The camera in a small drone's chin is tilted by hand before flight, from level to 45° down, and must stay where it is put. This piece holds the sensor module and forms the pivot.

Datum: the tilt axis at the middle of the camera, z along the line of sight.

The module is 6.4 mm square from z -0.3 to 3.3, with a lens barrel 6 mm across up to 4.3. A rear piece, glued in, closes the housing at z -1.5 with a 9.4 mm plug and presses the module forward.

The chin's two cheeks are 12 mm apart. Each is 1.4 mm thick, with a slot 2.8 mm wide right through it, open at the top. With the camera level, a plate lies 6.8 mm above the axis and carries a 1.6 mm foam pad. A stop on it, 3.5 to 5.4 mm ahead of the axis, hangs down to 5.75 mm.

Only fingers load it. 100,000 a year.

The housing must turn freely between cheeks 12 mm apart and still rub on the foam. A round barrel 11.5 mm across leaves 0.25 mm on each side. Its top lies 1.05 mm below the plate, so it squeezes the pad by a third, and that friction holds the tilt. At level the top of the barrel's front end meets the stop.

Two trunnions, 2.6 mm across, reach right through the cheeks' slots. They drop in from above, and the foam keeps them down.

Inside, four ribs stand 0.1 mm off the module's sides and square it in the 9.4 mm bore. A 1 mm lip stops it in front, round a 6.1 mm hole for the lens. Ahead of the lip the opening flares to 8.8 mm, so that the edge stays out of the picture.

It is moulded in ABS, which glues well to the rear piece. The mould parts through the trunnions, so they need no slides.

The part in CadQuery (millimetres):

```python
"""Camera housing."""

import math
import cadquery as cq

THIN = 1.0  # the lip in front of the module
DRAFT = 0.7  # degrees, on the ribs
SLOPE = math.tan(math.radians(DRAFT))
CHIN_GAP = 6
CAMERA_R = 5.75
CAMERA_FRONT = 5.4
CAMERA_SPLIT = -1.5
CAMERA_BORE = 9.4
TRUNNION_D = 2.6
SENSOR = 6.4
SENSOR_FRONT = 3.3
LENS_D = 6


def rib(x0, x1, width, root, tip):
    """A drafted rib that has its outline at the tip and grows toward the root."""
    growth = 2 * SLOPE * abs(root - tip)
    return (
        cq.Workplane("XY", origin=((x0 + x1) / 2, 0, tip))
        .rect(x1 - x0, width)
        .workplane(offset=root - tip)
        .rect(x1 - x0 + growth, width + growth)
        .loft(ruled=True)
    )


def make_camera_housing():
    r, bore = CAMERA_R, CAMERA_BORE / 2
    housing = (
        cq.Workplane("XZ")
        .polyline([
            (bore + 0.05, CAMERA_SPLIT), (r - 0.1, CAMERA_SPLIT), (r, 0), (r - 0.06, CAMERA_FRONT - 0.4), (r - 0.45, CAMERA_FRONT), (4.4, CAMERA_FRONT),
            (LENS_D / 2 + 0.05, SENSOR_FRONT + THIN), (LENS_D / 2 + 0.05, SENSOR_FRONT), (bore - 0.02, SENSOR_FRONT),
        ])
        .close()
        .revolve(360, (0, 0, 0), (0, 1, 0))
    )
    # Trunnions, and ribs that square the sensor
    for side in (1, -1):
        trunnion = (
            cq.Workplane("YZ", origin=(side * (bore + 0.3), 0, 0))
            .circle(TRUNNION_D / 2)
            .extrude(side * (CHIN_GAP + 1.5 - bore - 0.3))
        )
        housing = housing.union(trunnion)
    key = rib(SENSOR / 2 + 0.1, bore + 0.3, 1.0, SENSOR_FRONT + 0.1, 0.6)
    for angle in (0, 90, 180, 270):
        housing = housing.union(key.rotate((0, 0, 0), (0, 0, 1), angle))
    return housing


result = make_camera_housing()
```
